- Carries one side of a 520 kg battery case, which rolls 920 out of the end of a cart for service.
- Datum: the case's front in its home position; distances run backward.
- The case is 859 long. Its mass centre, rails included, is at about 450.
- Fixed lower rollers, 62 diameter, stand at 45, 370 and 590. Another stands above the one at 370 and must still hold the case down when it is fully out.
- The gap between upper and lower rollers is 51.
- From the case's side to the rollers' flanges is 42. The treads reach over the outer 17 of that room.
- 80 a year, indoors.

Fully out, the case's front is 920 forward, so the upper roller lies 1,290 behind it. I make the bar 1,320 long, which leaves 30 under that roller. The last 461 run behind the case as a tail.

In that position the mass centre hangs about 515 beyond the front roller. The rollers are 325 apart, so the upper one holds down about 4.0 kN a side and the front one carries 6.6 kN. Bending is 4.0 x 0.325 = 1.3 kN m. A bar 40 wide and 50 high has a modulus of 16,700 mm³, so it sees 79 MPa.

S235 would stand the bending, but not the rolling. On 15 of width the front roller presses at about 700 MPa, which would roll a groove into soft steel, so I use S355. Plain bar, sawn to length and welded to the case, leaves 1 of play in height and 2 at the flanges. It must be bright-drawn: hot-rolled bar may come 1 over its 50 of height, and would then jam between the rollers.

The part in CadQuery (millimetres):

```python
"""Battery rail. Welded along the case, it runs on behind it as a tail.

The origin is the bar's middle; z runs backward, so the case's front is at z = -660, and y is up.
"""

import cadquery as cq

CASE_RAIL = (40, 50)
CASE_RAIL_L = 1320  # the rails' tails then reach 30 under the hold-down rollers: 4 kN on these, 6.6 kN on a front roller, 79 MPa in a rail

result = cq.Workplane("XY").box(*CASE_RAIL, CASE_RAIL_L)
```
